On the front of a drone's stabilised camera a cover glass, 9 mm across and 0.5 mm thick, has to be held over the lens. The camera's front is an almost flat face, about 18 × 12 mm, made by two half shells that meet on its middle line and fall back from it by 1° of draft to either side; the lens barrel comes through its centre, 7 mm across, and ends 0.5 mm ahead of the face, with the front of the lens itself at 0.9 mm. The glass must not touch the lens or be the first thing to meet the ground. Little weight is allowed, since small motors turn the camera; 100,000 a year are needed.

This is a small frame for a glass, so it is a light ABS moulding, 16 × 11.5 mm and 1.6 mm thick, which stays within that face. Glued across the joint, it also ties the two half shells together at the front. Its back touches them at the middle line and stands 0.14 mm clear at either end, so the glue must be one that fills this gap.

The depths are set from the lens outward. The lens ends at 0.9 mm, so the glass rests on a ledge at 1.0. The pocket is 0.6 mm deep for a 0.5 mm glass, which leaves the glass 0.1 mm behind the rim, and the rim takes the scratches. The pocket is 9.2 mm across and the hole through it 7.2, 0.1 mm a side round glass and barrel. The ledge between them is 1 mm wide, enough for a line of glue.

The outer sides slope by 10°. The back is flat, so the mould parts there and needs no slides.

The part in build123d (millimetres):

```python
"""Camera bezel."""

from math import atan2, cos, radians, tan
from build123d import *

DRAFT = 1.0
GAP = 0.2
BARREL_D = 7
BEZEL = (16, 11.5, 1.6)
GLASS_D = 9


def slope(angle):
    return tan(radians(angle))


def rect(x0, x1, y0, y1, r=0):
    return [(x0, y0, r), (x1, y0, r), (x1, y1, r), (x0, y1, r)]


def around(x, y, w, h, r=0):
    return rect(x - w / 2, x + w / 2, y - h / 2, y + h / 2, r)


def outline(corners, z=0.0, inset=0.0):
    """A closed wire through corners (x, y, radius) at height z, moved inward by inset."""
    points = [Vector(c[0], c[1], z) for c in corners]
    sense = 1 if sum(a.cross(b).Z for a, b in zip(points, points[1:] + points[:1])) > 0 else -1
    ends = []
    for k, p in enumerate(points):
        a, b = (p - points[k - 1]).normalized(), (points[(k + 1) % len(points)] - p).normalized()
        turn = atan2(a.cross(b).Z, a.dot(b)) * sense
        p += Vector(0, 0, sense).cross(a + b) * (inset / (1 + a.dot(b)))
        r = max(corners[k][2] - (inset if turn > 0 else -inset), 0.2) if any(corners[k][2:]) else 0
        run = r * tan(abs(turn) / 2)
        ends.append((p - a * run, p + (b - a).normalized() * (r / cos(turn / 2) - r), p + b * run) if r else (p, None, p))
    edges = []
    for (start, middle, end), following in zip(ends, ends[1:] + ends[:1]):
        if middle is not None:
            edges.append(Edge.make_three_point_arc(start, middle, end))
        if (following[0] - end).length > 1e-5:
            edges.append(Edge.make_line(end, following[0]))
    return Wire(edges)


def drafted(corners, z0, z1, draft=DRAFT, inset=0.0, at=None):
    """A prism that narrows from z0 to z1; the outline holds at the height at (z0 if left out)."""
    rate = slope(draft) * (1 if z1 > z0 else -1)
    if not draft:
        return Solid.extrude(Face(outline(corners, z0, inset)), (0, 0, z1 - z0))
    return Solid.make_loft([outline(corners, z, inset + (z - (z0 if at is None else at)) * rate) for z in (z0, z1)], ruled=True)


def pad(*sizes, **more):
    add(drafted(*sizes, **more))


with BuildPart() as bezel:
    pad(around(0, 0, *BEZEL[:2], 3), 0, BEZEL[2], 10)
    with Locations((0, 0, BEZEL[2])):
        CounterBoreHole((BARREL_D + GAP) / 2, (GLASS_D + GAP) / 2, 0.6)

result = bezel.part
```
